Operators swing a machine's control panel into place by a grip on each side, sometimes in gloves, and pull with up to 300 N. The grip stands on the side of the panel's frame, on a flat strip 32 mm wide and 460 mm long. The frame there is a hollow profile 32 mm deep, which can be drilled through and reached from inside the panel before it is closed. A gloved hand needs at least 35 mm between grip and frame. Each panel has two grips, which makes 40 a year.

A single bent rod gives a smooth grip with no joints. It is 18 mm S235 round bar, painted, with its feet 400 mm apart, which fits the 460 mm strip. The centre line stands 50 mm out, so 41 mm stays free for a glove.

Taken as a simple beam, a 300 N pull at mid-length gives 300 × 0.4 / 4 = 30 N m. The 18 mm rod has a modulus of 573 mm³, so the stress is 52 MPa at most.

The feet are tapped M6, 15 mm deep, and screws come from inside the frame, so no heads show. The bends have a 23 mm centre-line radius, which leaves 27 mm of straight leg. The tapping drill ends at 19.5 mm, before the bend begins.

CAD program (CadQuery, mm):

```python
"""Handle."""

import cadquery as cq

PITCH = {3: 0.5, 4: 0.7, 5: 0.8, 6: 1, 8: 1.25, 10: 1.5, 12: 1.75, 16: 2}  # ISO 261 coarse
HANDLE = dict(d=18, span=400, out=50, r=23, tap=15)


def tapped(d, points, depth):
    """Blind tapped holes: the thread, three pitches of core hole, and the drill's point."""
    pitch = PITCH[d]
    core, bottom = round(d - pitch + 0.01, 1), depth + 3 * pitch
    hole = (
        cq.Workplane("XZ")
        .polyline([
            (0, 0),
            (d / 2, 0),
            (d / 2, depth),
            (core / 2, depth),
            (core / 2, bottom),
            (0, bottom + 0.3 * core),
        ])
        .close()
        .revolve(360, (0, 0), (0, 1))
        .val()
    )
    return cq.Workplane("XY").pushPoints(points).eachpoint(lambda loc: hole.moved(loc))


half = HANDLE["span"] / 2
out, r = HANDLE["out"], HANDLE["r"]

path = (
    cq.Workplane("XZ")
    .moveTo(-half, 0)
    .lineTo(-half, out - r)
    .tangentArcPoint((r, r))
    .lineTo(half - r, out)
    .tangentArcPoint((r, -r))
    .lineTo(half, 0)
)
handle = (
    cq.Workplane("XY", origin=(-half, 0, 0))
    .circle(HANDLE["d"] / 2)
    .sweep(path)
    .cut(tapped(6, [(-half, 0), (half, 0)], HANDLE["tap"]))
)

result = handle
```
